- One of ten plates per pole that split a breaker's arc into short arcs and cool it. Twenty per breaker, 20,000,000 a year: one shape for every position.
- Plates stand at 1.6 mm pitch, with air between them.
- Held by two insulating side walls, 12.4 mm apart and 1.2 mm thick. Each wall has slots 4.27 x 0.8 mm. Measured from the edge where the arc enters, they start alternately at 2.5 and 8.2 mm; opposite walls are out of step.
- Room along the arc's path: 15.2 mm.
- The arc arrives up to 10 mm wide and must be drawn in, not stay at the edge.
- Short bursts of arc heat at up to 6 kA.

Steel draws the arc in, because the arc's own field pulls it toward iron. Mild steel DC01 does this cheaply, and at this number blanking in one stroke is the obvious process. Zinc plating keeps rust off.

The plate is 0.8 mm thick, half the pitch, so metal and air gap are equal. It is 15 mm long and 12.4 mm wide between the walls. A notch at the front is 8 mm wide at its mouth and narrows to 1.8 mm at 6.5 mm depth, then runs on to 9 mm. The iron on both sides thus pulls the arc inward from the edge.

Each side has one tab, 4.3 mm long and 1.2 mm high, tight in its slot and flush with the wall's outside. One tab sits forward and the other back. Turning over every second plate therefore fills the alternating slots with a single shape, and leaves 2.4 mm of wall between slots in a row instead of 0.8.

The model, in build123d:

```python
"""Splitter plate."""

from build123d import *

PLATE_T = 0.8
PLATE_L = 15
PLATE_W = 6.2
TABS = [(2.5, 6.8), (8.2, 12.5)]
CHUTE_T = 1.2
PLATE_HALVES = [[(9, 0.9, 0.8), (6.5, 0.9, 1), (0, 4, 0.5), (0, PLATE_W, 0.5), (a, PLATE_W), (a, PLATE_W + CHUTE_T, 0.3),
                 (b, PLATE_W + CHUTE_T, 0.3), (b, PLATE_W), (PLATE_L, PLATE_W, 0.5)] for a, b in TABS]
PLATE = [*PLATE_HALVES[0], *[(u, -w, *r) for u, w, *r in PLATE_HALVES[1][::-1]]]


def outline(points):
    """A face from corners (u, v) or (u, v, radius)."""
    corners = [tuple(p) for p in points]
    face = Face(Wire.make_polygon([c[:2] for c in corners]))
    for u, v, *radius in corners:
        if any(radius):
            face = face.fillet_2d(radius[0], [face.vertices().sort_by_distance((u, v, 0))[0]])
    return face


def block(face, start, end, draft=0, plane=Plane.XY):
    """A face drawn out from start to end along the plane's normal; with draft it narrows on the way."""
    way = plane.z_dir * (end - start)
    solid = Solid.extrude(plane.offset(start) * face, way)
    walls = [f for f in solid.faces() if abs(f.normal_at().dot(plane.z_dir)) < 0.5]
    return solid.draft(walls, Plane(plane.z_dir * start, z_dir=way), draft) if draft else solid


def prism(face, start, end, draft=0, mode=Mode.ADD, plane=Plane.XY):
    add(block(face, start, end, draft, plane), mode=mode)


with BuildPart() as plate:
    prism(outline(PLATE), -PLATE_T / 2, PLATE_T / 2)

result = plate.part
```
